A linear slide is closed by a thin steel strip that passes through its moving carriage. At each end of the carriage a roller keeps the strip down on the body. Design that roller.

Measured from the centre of its pin:
- The pin is a ground steel shaft of 3 mm diameter.
- The cheeks that hold the pin are 74 mm apart.
- The strip is 68 mm wide and 0.15 mm thick. Its top face lies 4.3 mm below the pin's centre.
- A label 0.15 mm thick is stuck on the strip and must pass under the roller.
- A wall stands 4.6 mm from the pin's centre, towards the carriage's end. Its corners with the cheeks have a 1.6 mm radius.

The strip pushes up only by its own light spring. The carriage runs at up to 500 mm/s, in dust, and nobody will oil the roller. 800 are needed a year.

The roller has to run dry on a steel pin under a very light load, so it is acetal. A plain tube does the job. Acetal tube this small is not a stock size, so ground 8 mm rod is cut to length, drilled 3.4 mm from both ends with a long drill, and deburred.

The outside is 8 mm, which leaves 0.3 mm over the strip and 0.6 mm to the wall. The bore is 3.4 mm on the 3 mm pin. That play lets the roller hang 0.2 mm low, 0.1 mm over the strip, and ride up when the 0.15 mm label comes through. If the strip springs up, it can rise no more than 0.5 mm.

The length is 73.2 mm. This covers the whole 68 mm strip, so its edges cannot curl up past the roller, and leaves 0.4 mm to each cheek. In the rounded corners only about 0.04 mm is left, so the roller's rim may rub there, under almost no load. At 500 mm/s the roller would turn about 20 times a second.

The model, in CadQuery:

```python
"""A roller."""

import cadquery as cq

A_ROLLER_D = 8
A_ROLLER_BORE = 3.4
A_ROLLER_L = 73.2

result = (
    cq.Workplane("XY")
    .circle(A_ROLLER_D / 2)
    .circle(A_ROLLER_BORE / 2)
    .extrude(A_ROLLER_L / 2, both=True)
)
```
